- Closes the left end of a drone's wing, and gives access to the aileron's hinge rod.
- Axes: x outboard from the aircraft's middle, y aft from the root's leading edge, z up from the chord plane.
- Wing skins end at x 950. Section there: leading edge y 10, chord 222, 12% thick, 2.5% camber at 40%, trailing edge 3.4 thick. The skins' formed wall scatters from 0.7 to 1.4, and adhesive fills the room left under it. The last rib's face is at x 913.
- Hinge rod: 2 mm carbon, 614 long. Its outer end lies at x 1026, y 171, z 4.1, and it runs 3.4° forward going outboard. It goes in from the outboard end, must stay in, and needs at least 1 mm of end play there.
- Reach: no further than x 1,250.
- Air load: 17 N upward at 3 g.
- Make 120 a year; outdoors, -10 to 40 °C.

The rod decides the shape: it is straight, and must leave the wing at its end. I let the tip curl upward, by 42 mm at the nose at x 1,100. The hinge line then comes out through the underside, and an 8 mm wide scoop from x 1,012 leads the rod out.

A guide at x 959 with a 7 mm funnel leads the rod to its 2.4 mm bore. A small tapping screw at x 1,030 shuts it in; its head leaves 1.4 mm of end play, and with the screw out the rod can be drawn.

Sintered PA12 suits a hollow, curled body with these details inside. The main wall is 1.0 mm, and a pocket lightens the thicker end as well. A hollow spigot, 12 mm long with a 1.2 mm wall, lies 1.4 mm under the wing's outer face and is bonded into the skins. Its open mouth also lets the powder out. With 17 N on the tip, its stress stays below 1 MPa.

The model, in CadQuery:

```python
"""Wing tip left."""

import math
import cadquery as cq

SIDES = (1, -1)  # upper, lower
SEAM = 0.1  # bond line at a skin's edge
FIT = 0.2  # half the play of the hinge rod in its bore
FAR = 400  # reach of a cut that goes right through
WING_ROWS = [(0, 0, 292), (300, 2, 282), (950, 10, 222)]  # x, leading edge, chord
FOIL_THICK, FOIL_CAMBER, FOIL_EDGE = 0.12, 0.025, 1.7  # four-digit aerofoil; half of its blunt trailing edge
NOSE_SKIN = 1.3
WING_CORE = NOSE_SKIN + 0.1
TIP_X = WING_ROWS[-1][0]
TIP_ROWS = [(TIP_X + SEAM, 10, 222, 0, 0), (985, 9, 222, 2, 1), (1019, 9, 222, 8, 4), (1050, 15, 216, 18, 8), (1074, 28, 202, 29, 11),
            (1089, 50, 180, 38, 12), (1095, 78, 151, 41, 11), (1100, 128, 100, 42, 7)]  # x, leading edge, chord, lift of the nose, droop of the tail
TIP_PLUG, TIP_CAP = 12, 5  # its spigot; the row at which its thicker end starts
TIP_POCKET = [(1088, 57, 160, 38, 11), (1097, 104, 105, 42, 9)]  # the rows of the hollow in that end
SHELL = 0.9
AILERON_IN, AILERON_OUT, HINGE_Z = (415, 207), (903, 178), 4.1
AILERON_SWEEP = math.degrees(math.atan2(AILERON_OUT[1] - AILERON_IN[1], AILERON_OUT[0] - AILERON_IN[0]))
HINGE_ROD_D = 2
FUNNEL = (7, 3)
ROD_GUIDE, ROD_SCOOP, ROD_KEEPER = 545, (598, 8), 616  # in the tip, along the hinge: a guide, the start and width of the scoop, the screw that shuts the rod in
SERVO_PILOT = 1.7


def curve(points):
    return cq.Edge.makeSpline(points, parameters=[float(k) for k in range(len(points))])


def smooth(knots, rows, at):
    """The row at a place, on curves that pass through the given rows and never overshoot them."""
    steps = [b - a for a, b in zip(knots, knots[1:])]
    rates = [[(v - u) / h for u, v in zip(a, b)] for a, b, h in zip(rows, rows[1:], steps)]
    slopes = [rates[0], *([2 * p * q / (p + q) if p * q > 0 else 0 for p, q in zip(a, b)] for a, b in zip(rates, rates[1:])), rates[-1]]
    k = min(max(sum(knot <= at for knot in knots) - 1, 0), len(steps) - 1)
    t, h = (at - knots[k]) / steps[k], steps[k]
    return [(1 + 2 * t) * (1 - t) ** 2 * a + t * (1 - t) ** 2 * h * p + t * t * (3 - 2 * t) * b + t * t * (t - 1) * h * q
            for a, b, p, q in zip(rows[k], rows[k + 1], slopes[k], slopes[k + 1])]


def block(xs, ys, zs):
    """A box between two values on each axis."""
    low = [min(v) for v in (xs, ys, zs)]
    return cq.Solid.makeBox(*(max(v) - min(v) for v in (xs, ys, zs)), cq.Vector(*low))


def rod(d, start, end):
    way = cq.Vector(*end) - cq.Vector(*start)
    return cq.Solid.makeCylinder(d / 2, way.Length, cq.Vector(*start), way)


def thickness_form(u):
    """Half thickness of a four-digit aerofoil of thickness 1."""
    return 5 * (0.2969 * math.sqrt(u) - 0.126 * u - 0.3516 * u ** 2 + 0.2843 * u ** 3 - 0.1036 * u ** 4)


def ordinate(u, chord, side):
    camber = (0.8 * u - u * u) / 0.16 if u < 0.4 else (0.2 + 0.8 * u - u * u) / 0.36
    return chord * (FOIL_CAMBER * camber + side * FOIL_THICK * thickness_form(u)) + side * FOIL_EDGE * u


def station(x):
    """Leading edge and chord of the wing at x."""
    a, b = WING_ROWS[:2] if x < WING_ROWS[1][0] else WING_ROWS[1:]
    return [u + (v - u) * (x - a[0]) / (b[0] - a[0]) for u, v in zip(a[1:], b[1:])]


def foil(x, lead, chord, side, inset=0, lift=0, droop=0):
    """The upper (1) or lower (-1) curve of the aerofoil, from nose to tail."""
    points = []
    for u in ((k / 24) ** 2 for k in range(25)):
        a, b = max(u - 1e-4, 0), min(u + 1e-4, 1)
        along = cq.Vector(0, (b - a) * chord, ordinate(b, chord, side) - ordinate(a, chord, side)).normalized() if u else cq.Vector(0, 0, side)
        points.append(cq.Vector(x, lead + u * chord, lift - droop * u + ordinate(u, chord, side)) + cq.Vector(0, along.z, -along.y) * (side * inset))
    points[-1] = cq.Vector(x, lead + chord - inset, points[-1].z)
    return curve(points)


def foil_outline(x, lead, chord, inset=0, lift=0, droop=0):
    upper, lower = (foil(x, lead, chord, side, inset, lift, droop) for side in SIDES)
    return cq.Wire.assembleEdges([upper, cq.Edge.makeLine(upper.endPoint(), lower.endPoint()), lower])


def wing_body(start, end, inset=0):
    return cq.Solid.makeLoft([foil_outline(x, *station(x), inset) for x in (start, end)], True)


def tip_body(inset):
    """The hollow length of the curled tip."""
    rows = [smooth(range(len(TIP_ROWS)), TIP_ROWS, k / 2) for k in range(2 * TIP_CAP + 1)]
    return cq.Solid.makeLoft([foil_outline(x, lead + 0.3 * k * bool(inset), chord - 0.3 * k * bool(inset), inset, lift, droop)
                              for k, (x, lead, chord, lift, droop) in enumerate(rows)])


def funnel(x, bore):
    """It opens toward +x, about the x axis, and has its mouth at x."""
    return cq.Solid.makeCone(bore / 2, FUNNEL[0] / 2, FUNNEL[1], cq.Vector(x - FUNNEL[1], 0, 0), cq.Vector(1, 0, 0))


HINGE_LINE = cq.Location(cq.Vector(*AILERON_IN, HINGE_Z), cq.Vector(0, 0, 1), AILERON_SWEEP)  # x along the left aileron's hinge
KEEPER_SEAT = (HINGE_ROD_D + FIT) / 2


def make_wing_tip_left():
    """The curled tip is a piece of its own, so that the skins part in one plane"""
    start, ahead = TIP_X - TIP_PLUG, block((0, 2 * TIP_X), (0, 214), (-FAR, FAR))
    (scoop, wide), bore = ROD_SCOOP, HINGE_ROD_D + 2 * FIT
    room = (
        cq.Workplane(obj=tip_body(SHELL + 0.1))
        .intersect(block((TIP_X + 2, TIP_ROWS[TIP_CAP][0] - 0.5), (-FAR, FAR), (-FAR, FAR)))
        .union(cq.Solid.makeLoft([foil_outline(x, lead, chord, 1.2, lift, droop) for x, lead, chord, lift, droop in TIP_POCKET]))
        .cut(block((ROD_GUIDE - 5, ROD_GUIDE), (-4.5, 4.5), (-20, 4.5)).moved(HINGE_LINE))
        .cut(block((scoop - 10, scoop + 45), (-wide / 2 - 1.2, wide / 2 + 1.2), (-20, KEEPER_SEAT + 1.4)).moved(HINGE_LINE))
        .cut(rod(6, (ROD_KEEPER, 0, 0), (ROD_KEEPER, 0, KEEPER_SEAT + 9)).moved(HINGE_LINE))
    )
    tip = (
        cq.Workplane(obj=tip_body(0))
        .union(cq.Solid.makeLoft([foil_outline(x, lead, chord, 0, lift, droop) for x, lead, chord, lift, droop in TIP_ROWS[TIP_CAP:]]))
        .cut(room)
        .union(cq.Workplane(obj=wing_body(start, TIP_X + 1, WING_CORE)).intersect(ahead))
        .cut(cq.Workplane(obj=wing_body(start - 1, TIP_X + 3, WING_CORE + 1.2)).intersect(ahead.translate(cq.Vector(0, -14, 0))))
    )
    for cut in (block((scoop, scoop + 60), (-wide / 2, wide / 2), (-20, KEEPER_SEAT)), rod(bore, (ROD_GUIDE - 6, 0, 0), (scoop, 0, 0)), funnel(ROD_GUIDE, bore),
                rod(SERVO_PILOT, (ROD_KEEPER, 0, 0), (ROD_KEEPER, 0, KEEPER_SEAT + 7.5))):
        tip = tip.cut(cut.moved(HINGE_LINE))  # the aileron's hinge rod is drawn out under the curl
    return tip


result = make_wing_tip_left()
```
